This is the last gear and output shaft of a micro servo. Heights are from the servo's base, on the output axis.

- Below: a gear's end face at 13.12 mm.
- Cover, PA6: ceiling at 16.4, shaft bore 3.98 mm up to 17.2. It may shrink 0.7% in dry air.
- Driver: nine teeth, module 0.2, 25°, shifted out 0.35 module, 3.92 mm away, teeth up to 15.97. Step 3.33 to 1. The driver's own, larger wheel runs under this gear, its top at 13.0.
- Potentiometer shaft: 0.8 mm, tip at 16.4, flat 0.2 mm off its axis from 13.0 up, facing the driver at centre, floating 0.1 mm each way. It must turn with the gear and take no thrust.
- Stops: ribs outside radius 2.45, from 15.85 to the ceiling, faces 82° either side of the driver. Travel is 80° each way.
- Horns: 3.9 mm, 40 teeth, seated on the shaft's end at 20.0; their 1.7 mm screw enters 2.3 mm.

Stall torque is 13.7 mN·m. 200,000 yearly.

Acetal takes up little water, so the spline keeps its fit, and it slides well in a nylon bore. Wheel, stop lug, journal and spline are one injection moulding.

The wheel has 30 teeth and a 2.6 mm face, because stall puts about 5 N on it. The journal is 3.93 mm. Its 0.05 mm of play falls to about 0.02 mm when the cover dries out.

A 4.6 mm collar takes a pull against the ceiling, and the hub's lower face takes a push. The socket for the potentiometer is D-shaped, 0.02 mm tight, and ends 0.15 mm above the shaft's tip, so the shaft's float isn't used up. Its funnel meets the tip at 16.4 before the wheel reaches the driver's teeth at 15.97, so the flat is found first.

The lug is 36° wide: 82 + 18 + 80 = 180° puts it midway at centre. A ring-shaped recess underneath thins the heavy middle. The screw's pilot is 1.35 mm, 3 mm deep.

CAD program (CadQuery, mm):

```python
"""Output gear. Z = 0 is its underside, 13.15 mm above the servo's base; at centre the driver lies toward +X."""

import math
import cadquery as cq

TOWER_TOP = 17.0
SHAFT_TIP = 20.0
WALL, INSIDE_R = 0.6, 0.2
FIT = 0.02  # here only the margin within which the edges at the recess's end are picked
LEAD_IN = 0.1
PRESS = 0.02  # interference in plastic, of steel shafts and of the spline
TOWER_CEILING = TOWER_TOP - WALL
STAGES = [(0.15, 9, 41), (0.15, 10, 42), (0.15, 12, 40), (0.2, 9, 30)]
FACES = [0.6, 0.6, 1.15, 2.6]  # widths of the wheels
PRESSURE_ANGLE, SHIFT = 25, 0.35  # pinions are shifted out and wheels in
ADDENDA = [(0.87, 1.23), (0.89, 1.24), (0.92, 1.18), (0.87, 1.22)]  # of pinion and wheel, in modules
THINNING = 0.1  # off every tooth at its pitch circle, for backlash, in modules
ROOT_PLAY, ROOT_ROUND = 0.25, 0.35  # room under the mate's tip, and height of the round root, in modules
END_PLAY = 0.1  # of each stack, shared among its three faces
OUTPUT_Z = 13.15
GATE_WELL_D, GATE_WELL_DEPTH = 0.55, 0.3  # sink the gates' stubs under a gear's face
OUTPUT_GATE_R = 2.3
GATES = 3
SPLINE_D, SPLINE_ROOT_D, SPLINE_TEETH = 3.9, 3.65, 40
SPLINE_L, TIP_CHAMFER = 2.7, 0.3
JOURNAL_D = 3.93
COLLAR_D = 4.6
LUG_R, LUG_ANGLE = 3.0, 36
HUB_D, RECESS_D, RECESS_DEPTH = 2.0, 3.8, 1.6  # coring under the output wheel
POT_SHAFT_D, POT_SHAFT_TIP, POT_KEY_X = 0.8, 16.4, 0.2  # the tip stands above the driver's teeth, so that the output gear finds the flat before it meshes
POT_FLOAT = 0.1  # each way, on the sprung wiper; more than the output's end play, so that no thrust reaches the track
HORN_PILOT_D, HORN_PILOT_DEPTH = 1.35, 3.0  # in the shaft, which the screw enters by 2.3


def polar(radius, degrees):
    return radius * math.cos(math.radians(degrees)), radius * math.sin(math.radians(degrees))


def sector(inner, outer, start, end):
    middle = (start + end) / 2
    return (
        cq.Workplane("XY")
        .moveTo(*polar(outer, start))
        .lineTo(*polar(inner, start))
        .threePointArc(polar(inner, middle), polar(inner, end))
        .lineTo(*polar(outer, end))
        .threePointArc(polar(outer, middle), polar(outer, start))
        .close()
    )


def teeth(module, count, shift, addendum, mate_addendum, first):
    """An involute gear's outline with thinned teeth and round roots; its first tooth points at that angle."""
    pressure = math.radians(PRESSURE_ANGLE)
    pitch_r = module * count / 2
    base_r, tip_r = pitch_r * math.cos(pressure), pitch_r + module * (shift + addendum)
    root_r = pitch_r + module * (shift - mate_addendum - ROOT_PLAY)
    foot_r = root_r + module * ROOT_ROUND

    def half_tooth(radius):
        angle = math.acos(min(base_r / radius, 1))
        return math.degrees((math.pi / 2 + 2 * shift * math.tan(pressure) - THINNING) / count + math.tan(pressure) - pressure - math.tan(angle) + angle)

    step = 360 / count
    radii = [foot_r + (tip_r - foot_r) * k / 5 for k in range(6)]
    gear = cq.Workplane("XY").moveTo(*polar(foot_r, first - half_tooth(foot_r)))
    for k in range(count):
        middle = first + k * step
        rising, falling = ([polar(r, middle + side * half_tooth(r)) for r in radii] for side in (-1, 1))
        gear = (
            gear.spline(rising[1:], includeCurrent=True)
            .threePointArc(polar(tip_r, middle), falling[-1])
            .spline(falling[-2::-1], includeCurrent=True)
            .threePointArc(polar(root_r, middle + step / 2), polar(foot_r, middle + step - half_tooth(foot_r)))
        )
    return gear.close()


def wheel_teeth(stage, toward):
    """The wheel of a stage, with a tooth toward its pinion."""
    module, _, count = STAGES[stage]
    return teeth(module, count, -SHIFT, *ADDENDA[stage][::-1], toward)


def spline_outline():
    """The 40-tooth, 3.9 mm servo spline."""
    step = 360 / SPLINE_TEETH
    profile = [(SPLINE_ROOT_D, -0.42), (SPLINE_D, -0.1), (SPLINE_D, 0.1), (SPLINE_ROOT_D, 0.42)]
    return [polar(d / 2, (k + part) * step) for k in range(SPLINE_TEETH) for d, part in profile]


def flatted(diameter, flat):
    radius = diameter / 2
    half_chord = math.sqrt(radius**2 - flat**2)
    return cq.Workplane("XY").moveTo(flat, -half_chord).threePointArc((-radius, 0), (flat, half_chord)).close()


def funnel(diameter, flat, depth, angle):
    """A flatted hole's mouth, narrowing on all sides as it goes up from z = 0."""
    radius, inset = diameter / 2, depth * math.tan(math.radians(angle))
    keyed = (
        cq.Workplane("XZ")
        .polyline([(-diameter, 0), (flat, 0), (flat - inset, depth), (-diameter, depth)])
        .close()
        .extrude(diameter, both=True)
    )
    return cq.Workplane(obj=cq.Solid.makeCone(radius, radius - inset, depth)).intersect(keyed)


def bore(diameter, depth, lead_in=LEAD_IN):
    """The room of a hole that runs up from z = 0, with a chamfer at its mouth."""
    radius = diameter / 2
    return (
        cq.Workplane("XZ")
        .polyline([(0, 0), (radius + lead_in, 0), (radius, lead_in), (radius, depth), (0, depth)])
        .close()
        .revolve(360, (0, 0), (0, 1))
    )


def gate_wells(radius):
    return cq.Workplane("XY").polarArray(radius, 180, 360, GATES).circle(GATE_WELL_D / 2).extrude(GATE_WELL_DEPTH)


def output_outside():
    """The output gear without the hollows of its underside."""
    height, collar_h = SHAFT_TIP - OUTPUT_Z, TOWER_CEILING - END_PLAY / 3 - OUTPUT_Z
    # Spline, with a chamfer on the ends of its teeth
    gear = cq.Workplane("XY").workplane(offset=height - SPLINE_L).polyline(spline_outline()).close().extrude(SPLINE_L)
    tip_chamfer = (
        cq.Workplane("XZ")
        .polyline([
            (SPLINE_D / 2 - TIP_CHAMFER, height),
            (SPLINE_D / 2 + TIP_CHAMFER, height - 2 * TIP_CHAMFER),
            (SPLINE_D / 2 + TIP_CHAMFER, height),
        ])
        .close()
        .revolve(360, (0, 0), (0, 1))
    )
    pilot = bore(HORN_PILOT_D, HORN_PILOT_DEPTH, TIP_CHAMFER / 2).rotate((0, 0, 0), (1, 0, 0), 180).translate((0, 0, height))
    # Journal, thrust collar, wheel and stop lug
    return (
        gear.cut(tip_chamfer)
        .union(cq.Workplane("XY").circle(JOURNAL_D / 2).extrude(height - SPLINE_L))
        .union(cq.Workplane("XY").circle(COLLAR_D / 2).extrude(collar_h))
        .union(wheel_teeth(3, 0).extrude(FACES[3]))
        .union(sector(RECESS_D / 2, LUG_R, 180 - LUG_ANGLE / 2, 180 + LUG_ANGLE / 2).extrude(collar_h))
        .cut(pilot)
    )


recess = cq.Workplane("XY").circle(RECESS_D / 2).circle(HUB_D / 2).extrude(RECESS_DEPTH)
recess_end = cq.selectors.BoxSelector(
    (-RECESS_D / 2, -RECESS_D / 2, RECESS_DEPTH - FIT),
    (RECESS_D / 2, RECESS_D / 2, RECESS_DEPTH + FIT),
)
gear = output_outside().cut(recess)
gear = gear.edges("%CIRCLE").edges(recess_end).fillet(INSIDE_R)
# Socket for the potentiometer's shaft: flatted from its funnel on, and deeper than the shaft, as the hub's face takes the thrust
socket = flatted(POT_SHAFT_D - PRESS, POT_KEY_X - PRESS / 2).extrude(POT_SHAFT_TIP + POT_FLOAT + LEAD_IN / 2 - OUTPUT_Z)
gear = (
    gear.cut(socket)
    .cut(funnel(POT_SHAFT_D + 2 * LEAD_IN, POT_KEY_X + LEAD_IN, 3 * LEAD_IN, 30))
    .cut(gate_wells(OUTPUT_GATE_R))
)

result = gear
```
